Wanted: a foot that holds the removable side of an electronics box to a robot's deck. There is one on each side, so two a year.

Measure heights from the deck's underside and depths inward from the side panel's outer face.
- Deck: 3 mm aluminium, its edge 2 mm in. Two M3 threads, 10 mm apart, 11 mm in, are reached from below.
- Side panel: 4 mm acrylic with two M3 holes, 10 mm apart, at height 17.
- The panel's top edge is at 95. Someone may pull it outward there with 10 N.
- Trim on the panel leaves 60 mm of length free.
- Taking the side off must need only a hexagon key from outside.

The foot joins a vertical face to a horizontal one, and that is what stock angle does. I saw 24 mm from aluminium angle, 30 mm high, 20 mm deep and 2 mm thick, and drill four 3.4 mm holes. Folding a sheet would give the same part with more work.

It sits outside the panel and under the deck, so the two deck screws can be undone from below and the whole side pulls straight out.

A 10 N pull at the top edge makes 10 × 95 = 950 N mm. The weakest place is the row of deck holes, where 17.2 mm of width remains. Its section modulus is 17.2 × 2² / 6 = 11.5 mm³, so the stress is 83 MPa, which 6063-T6 bears. The panel's two screws, 10 mm apart, also stop it from turning.

CAD program (CadQuery, mm):

```python
"""Box angle. X points inward, Y up and Z along the panel, from the middle of the length.
The origin is the outer bottom corner: 2 mm outside the panel's outer face and 2 mm below the deck's underside."""

import cadquery as cq

CLEAR = {3: 3.4, 4: 4.5, 5: 5.5, 6: 6.6}  # ISO 273
SHEET = 3
HINGE_IN = 11
POWER_ANGLE_SCREWS = [(-5, 14), (5, 14)]
THIN = 2

angle = (
    cq.Workplane("XY")
    .polyline([(0, 0), (20, 0), (20, THIN), (THIN, THIN), (THIN, 30), (0, 30)])
    .close()
    .extrude(12, both=True)
)

deck_holes = (
    cq.Workplane("XZ", origin=(0, THIN, 0))
    .pushPoints([(THIN + HINGE_IN, x) for x, _ in POWER_ANGLE_SCREWS])
    .circle(CLEAR[3] / 2)
    .extrude(THIN)
)
panel_holes = (
    cq.Workplane("YZ")
    .pushPoints([(z + SHEET + THIN, x) for x, z in POWER_ANGLE_SCREWS])
    .circle(CLEAR[3] / 2)
    .extrude(THIN)
)

result = angle.cut(deck_holes).cut(panel_holes)
```
